Spring force of 45 N squeezes a friction disc between a moving armature and a fixed face. Design the fixed face; 3,000 a year.

All sizes are from the shaft axis. The disc is 36.5 mm across, and its other side rubs only outside radius 14. Both sides together must hold 0.25 N m even if friction drops to 0.2. Three posts, 5 mm across, carry your part at radius 21 (75°, then every 120°), each with an M3 screw through it, whose head stands 1.65 mm high on the front of your part. A 17.6 mm hub turns inside. The housing round it is 50.5 mm inside, and there is 2.7 mm between the disc and the electrical parts in front, and 4.7 mm at the posts. The air gap of the brake is 0.2 mm and is measured from this face, so an uneven plate takes travel from the brake. The air is dry.

Half the torque, 0.125 N m, falls on this face. At 45 N and a friction of 0.2 it needs a mean radius of 13.9 mm. A bore of 28 mm lets the disc rub from radius 14 to 18.25, a mean of 16.2, which gives 0.146 N m. It also matches the disc's other side, so both wear over the same band, and it clears the hub by 5 mm.

The plate is S235, cut by laser and then ground on both faces, since any waviness comes straight out of the 0.2 mm gap. In dry air it can stay bare.

It is 2 mm thick, inside the 2.7 mm available. With the screw heads it takes 3.65 mm at the posts, inside the 4.7 mm there. The outside is 49 mm: that leaves 1.9 mm of steel beyond the 3.2 mm screw holes and about 0.7 mm to the housing.

The part in build123d (millimetres):

```python
"""Brake plate."""

from build123d import *

BRAKE_R = 21
BRAKE_SCREW_ANGLE = 75
PLATE_D = 49
PLATE_T = 2
PLATE_BORE = 28
SPACER_BORE = 3.2


def plate_outline():
    with BuildSketch() as outline:
        Circle(PLATE_D / 2)
        Circle(PLATE_BORE / 2, mode=Mode.SUBTRACT)
        with PolarLocations(BRAKE_R, 3, BRAKE_SCREW_ANGLE):
            Circle(SPACER_BORE / 2, mode=Mode.SUBTRACT)
    return outline.sketch


outline = plate_outline()
thickness = PLATE_T

with BuildPart() as part:
    extrude(outline, thickness)

result = part.part
```
